On top of each servo, a housing guides the lead's plug onto three contacts and protects them. Datum: the lid's top face is z = 0, x runs forward from the case's centre.

- Contacts: 0.64 mm square, rising through the lid at x 2.4, y 0 and +/-2.54. Their pins point back at z 3.4, to x -2.6. Test prongs point forward to x 4.8, at z 2.2, and on the outer two also at z 4.2. A test lead must reach these from the front.
- Plug: arrives from behind. Body 10.2 wide, underside at z 0.8, face at x -1.7; nose 7.7 x 2.6, at z 3.4, to x 1.5. A lip laps over our top at z 6.05.
- Lid: ends at x -3.2; the cover's top behind it is flush.
- Cover: a notch from x -8.7 to -5.1, 10.4 wide, 4.5 deep. M1.6 screws can come in from both sides at x -7, z -3.

The contacts are soldered before the housing goes on, and the lid goes on the cover only after that. They carry 4 A for a second. 12,000 a year, for classrooms.

Insulation around three contacts, in 12,000 copies, points to a moulding. PA6-GF30 is stiff enough for 0.9 mm walls and takes a thread.

The box is 10.2 mm wide like the plug and 6 mm high, so the plug's lip just clears its top. It is open below and behind. It can therefore be lowered in front of the soldered contacts and slid back over their prongs. That takes about 2.05 mm, and in the notch the lugs have only 0.2 mm, so it must be done while the lid is off the cover; the lugs then just pass behind the lid's edge.

The front wall is about 2.15 mm thick. Three ports, 1.3 mm deep, are sunk in it, and 1 mm holes behind them guide the prongs. The prongs end inside the ports, where a test lead reaches them but a flat object doesn't. One slide forms ports and holes.

The rear face leans 4 degrees, so the mould halves shut there at an angle and don't rub. A 0.8 mm sole spreads over the lid. Two lugs drop from it into the cover's notch, each with about 3.3 mm of M1.6 thread for a side screw.

The model, in build123d:

```python
"""Socket. Here z starts at the lower rim of the servo's case, so the lid's top face, the brief's z = 0, lies at TOP = 38.5."""

import math
from build123d import *

IN_DRAFT = 2
TOP = 38.5
PAD_REAR = -8.7
SCREW = 1.6
SOCKET_SCREW_X, SOCKET_SCREW_Z = -7, 35.5
SOCKET_REAR, SOCKET_FRONT, SOCKET_HALF, SOCKET_TOP, SOCKET_WALL, DRAFT = -1.7, 5, 5.1, 44.5, 0.9, 1
SOLE, SOLE_RIM, SOLE_OPEN, REAR_LEAN = 0.8, 0.5, -4.8, 4
LUG_FRONT, LUG_IN, LUG_OUT, LUG_Z = -5.3, 1.6, 5, 34.1
PORTS, PORT_Z, PORT_HIGH, PORT_DEEP = [(-2.8, 2.6), (0, 1.3), (2.8, 2.6)], 41.7, 3.8, 1.3  # y and width
CONTACT_X = 2.4
PITCH = 2.54
PRONG_ZS = (PORT_Z - 1, PORT_Z + 1)
PRONG_HOLE = 1
WEB_BACK = 2.85
DOWN = (Align.CENTER, Align.CENTER, Align.MAX)


def rounded(corners, play=0):
    """A face through corners (x, y, radius), drawn in all round by play."""
    if sum(a[0] * b[1] - a[1] * b[0] for a, b in zip(corners, corners[1:] + corners[:1])) < 0:
        corners = corners[::-1]
    points, arcs = [Vector(x, y) for x, y, _ in corners], []
    for k, here in enumerate(points):
        come, go = (here - points[k - 1]).normalized(), (points[(k + 1) % len(points)] - here).normalized()
        turn = math.atan2(come.cross(go).Z, come.dot(go))
        inward = Vector(-come.Y - go.Y, come.X + go.X).normalized()
        here, radius = here + inward * (play / math.cos(turn / 2)), corners[k][2] and max(corners[k][2] - math.copysign(play, turn), 0)
        run, rise = radius * abs(math.tan(turn / 2)), math.copysign(radius * (1 / math.cos(turn / 2) - 1), turn)
        arcs.append((here - come * run, here + inward * rise, here + go * run))
    with BuildSketch() as face:
        with BuildLine():
            for before, arc in zip(arcs[-1:] + arcs, arcs):
                if (arc[0] - before[2]).length > 1e-6:
                    Line(before[2], arc[0])
                if (arc[2] - arc[0]).length > 1e-6:
                    ThreePointArc(*arc)
        make_face()
    return face.sketch


def symmetric(half, play=0):
    """The same from the corners of its +y half."""
    return rounded(half + [(x, -y, r) for x, y, r in reversed(half)], play)


def level(z, face):
    return Plane.XY.offset(z) * face


def drafted(face, start, end, angle=IN_DRAFT, bevel=0.0, radius=0.0):
    """The face at height start, drawn in by the draft on its way to end; there its edge may be broken or rounded."""
    with BuildPart() as body:
        extrude(level(start, face), abs(end - start), taper=angle)
        if bevel:
            chamfer(body.faces().sort_by(Axis.Z)[-1].edges(), bevel)
        if radius:
            fillet(body.faces().sort_by(Axis.Z)[-1].edges(), radius)
        if end < start:
            mirror(about=Plane.XY.offset(start), mode=Mode.REPLACE)
    return body.part


def contact_places():
    """Ground, supply and pulse."""
    return [(CONTACT_X, k * PITCH) for k in (-1, 0, 1)]


def socket_front():
    """All in front of the socket's rear face, which leans so that the mould shuts there at an angle"""
    with BuildPart() as front:
        with Locations(Location((SOCKET_REAR, 0, TOP + SOLE), (0, REAR_LEAN, 0))):
            Box(20, 20, 20, align=(Align.MIN, Align.CENTER, Align.CENTER))
        with Locations((0, 0, TOP + SOLE)):
            Box(20, 20, 20, align=DOWN)
    return front.part


def socket_room():
    """The hollow of the socket, open below and toward the plug."""
    with BuildPart() as room:
        add(drafted(symmetric([(x, SOCKET_HALF - SOCKET_WALL, 0.4) for x in (SOLE_OPEN, WEB_BACK)]), TOP, SOCKET_TOP - SOCKET_WALL, DRAFT, radius=0.25))
        add(socket_front(), mode=Mode.INTERSECT)
    return room.part


def socket_ports():
    """The three ports in the socket's front, with holes in their backs for the contacts' prongs."""
    with BuildPart() as ports:
        with BuildSketch(Plane.YZ.offset(SOCKET_FRONT)):
            for y, wide in PORTS:
                with Locations((y, PORT_Z)):
                    RectangleRounded(wide, PORT_HIGH, 0.25)
        extrude(amount=-PORT_DEEP, taper=DRAFT)
        with BuildSketch(Plane.YZ.offset(SOCKET_FRONT - PORT_DEEP)), Locations([(y, z) for _, y in contact_places() for z in PRONG_ZS[:2 if y else 1]]):
            Circle(PRONG_HOLE / 2)
        extrude(amount=-PORT_DEEP)
    return ports.part


def socket_moulding():
    with BuildPart() as socket:
        add(drafted(symmetric([(x, SOCKET_HALF + SOLE_RIM, 0.5) for x in (PAD_REAR, SOCKET_FRONT + SOLE_RIM)]), TOP, TOP + SOLE, DRAFT))
        add(drafted(symmetric([(SOCKET_REAR - 1, SOCKET_HALF, 0.5), (SOCKET_FRONT, SOCKET_HALF, 0.5)]), TOP + SOLE, SOCKET_TOP, DRAFT, 0.2))
        add(socket_front(), mode=Mode.INTERSECT)
        for side in (-1, 1):  # the lugs for the side screws
            lug = [(PAD_REAR, LUG_IN, 0.3), (PAD_REAR, LUG_OUT, 0.3), (LUG_FRONT, LUG_OUT, 1.1), (LUG_FRONT, LUG_IN, 0.3)]
            add(drafted(rounded([(x, side * y, r) for x, y, r in lug]), TOP, LUG_Z, DRAFT))
        add([socket_room(), socket_ports()], mode=Mode.SUBTRACT)
    return socket.part


with BuildPart() as socket:
    add(socket_moulding())
    with Locations(Plane.XZ), Locations((SOCKET_SCREW_X, SOCKET_SCREW_Z)):
        Hole(SCREW / 2)

result = socket.part
```
